The supply cable of a robot arm leaves a connector box on its base and turns into a hole in the stand, and a cover has to hide that bend and keep people from snagging it; 1,000 a year are needed, for indoor use with splashes and knocks. With the stand's flat face and the base's axis as datum, the box ends 130 mm from the axis, is 145 mm high and 86 mm wide at the stand, and its sides lean in by 1.2 degrees; on its end sits a plate 10 mm thick, 2.5 mm narrower on each side, with M3 threads in its flanks at heights of 20 and 115 mm. The socket stands at a height of 66 mm and reaches out to 160 mm from the axis, and the 40 mm hole lies at 258 mm, with a grommet 46 mm wide.

The cover should look like the box running on into the stand, so it takes the box's width, height and leaning sides and starts 0.5 mm from its end. From there the top curves over and down to the stand at 292 mm. Inside, that leaves 8.5 mm beyond the grommet. With the box pointing 22 degrees off the vertical, one side of the foot misses the stand, though: 143 mm from the axis the stand's edge curves in to 38.5 mm from the cover's middle, so the foot hangs 4.5 mm over it and leaves a slit up to 2 mm wide and about 22 mm long. So I've asked the stand's designer to turn the holes for the base's screws and pins, and the cable hole, 2 degrees further onto the stand, to 24, about the base's axis, before it is drilled. The edge then lies 43.4 mm out, just beyond the cover's 43, and on the other side the foot still ends 4 mm short of where the stand's back edge starts to round. The cover turns with the base and keeps its shape. The arm's controller must be given the new angle, since it reckons the arm's weight from it.

I mould it in ABS, which takes knocks. The wall is 2.5 mm at the sides, which brings the inside faces onto the plate's flanks and the outside flush with the box; in the curve of the back it grows to 2.9 mm. The long edges are rounded by 7 mm, since hands and sleeves will meet them.

The piece is open towards the box and towards the stand, so one core can fill it. The sides have their 1.2 degrees of draft already, but the back wall has only about 2 degrees at its foot. Tilting the piece 5 degrees in the tool, towards the box, raises that to 7, with the parting line along the cover's own edge. The four 3.4 mm screw holes lie across the pull and need side pins or drilling.

CAD program (build123d, mm):

```python
"""Cable shroud."""

import math
from build123d import *

COVER_WALL = 2.5
PLAY = 0.5
BOX_END, BOX_HALF, BOX_TOP, BOX_EDGE, DRAFT = 130, 43, 145, 7, 1.2
SHROUD_CURVE = ((-BOX_END - PLAY, BOX_TOP), (-250, BOX_TOP), (-288, 105), (-292, 0))
PLATE = 10
SHROUD_SCREWS = (20, 115)
BOX_FACE = Plane((-BOX_END, 0, 0), x_dir=(0, -1, 0), z_dir=(-1, 0, 0)).location
THREADS = {2: (0.4, 2.4, 3.8, 1.5), 2.5: (0.45, 2.9, 4.5, 2), 3: (0.5, 3.4, 5.5, 2.5), 4: (0.7, 4.5, 7, 3), 5: (0.8, 5.5, 8.5, 4), 6: (1, 6.6, 10, 5), 8: (1.25, 9, 13, 6)}


def half(*points):
    """Half the section of a turned shape, from corners (radius, z) or (radius, z, chamfer)."""
    corners = []
    for before, corner, after in zip(points[-1:] + points[:-1], points, points[1:] + points[:1]):
        here = Vector(corner[0], 0, corner[1])
        corners += [here + (Vector(p[0], 0, p[1]) - here).normalized() * corner[2] for p in (before, after)] if corner[2:] else [here]
    return Face(Wire.make_polygon(corners))


def cut(places, section):
    """Takes a turned shape out of the part being built, at each place."""
    tool = Solid.revolve(section, 360, Axis.Z)
    add([tool.moved(place) for place in places], mode=Mode.SUBTRACT)


def drill(places, d, depth, blind=False, above=0):
    cut(places, half((0, above), (d / 2, above), (d / 2, -depth), (0, -depth - 0.3 * d * blind)))


def box_half(z, wall=0):
    """Half the width of the connector box and of the shroud at that height."""
    return BOX_HALF - wall - z * math.tan(math.radians(DRAFT))


def box_section(foot, top, wall=0, edge=0):
    with BuildSketch() as section:
        Polygon((-box_half(foot, wall), foot), (box_half(foot, wall), foot), (box_half(top, wall), top), (-box_half(top, wall), top), align=None)
        if edge:
            fillet(section.vertices() if wall else section.vertices().group_by(Axis.Y)[-1], edge)
    return section.sketch


def shroud_screws(wall):
    """On the shroud's cheeks, or that far inside them, seen from the box's face."""
    lean = math.radians(DRAFT)
    return [Plane((side * box_half(z), z, PLATE / 2), z_dir=(side * math.cos(lean), math.sin(lean), 0)).offset(-wall / math.cos(lean)).location
            for z in SHROUD_SCREWS for side in (1, -1)]


def shroud_body(wall=0):
    """The shroud as a full body; with a wall, its hollow, open to the box and to the column."""
    (x0, top), (x1, _), (x2, z2), (x3, _) = SHROUD_CURVE
    cheeks = box_section(-10, BOX_TOP + 10, wall)
    with BuildPart() as part:
        with BuildSketch(Plane.XZ):
            with BuildLine():
                back = Bezier((x0 + wall, top - wall), (x1 + wall / 2, top - wall), (x2 + wall, z2 - wall / 2), (x3 + wall, -wall))
                Polyline(back @ 1, (x0 + wall, -wall), back @ 0)
            make_face()
        extrude(amount=BOX_HALF + 1, both=True)
        extrude(Plane.YZ * cheeks, x3 - 1, mode=Mode.INTERSECT)
        fillet(part.edges().sort_by(SortBy.LENGTH)[-2:], BOX_EDGE - wall)
    return part.part


outside, inside = shroud_body(), shroud_body(COVER_WALL)
with BuildPart() as part:
    add(outside)
    add(inside, mode=Mode.SUBTRACT)
    drill([BOX_FACE * place for place in shroud_screws(0)], THREADS[3][1], COVER_WALL + 1, above=1)

result = part.part
```
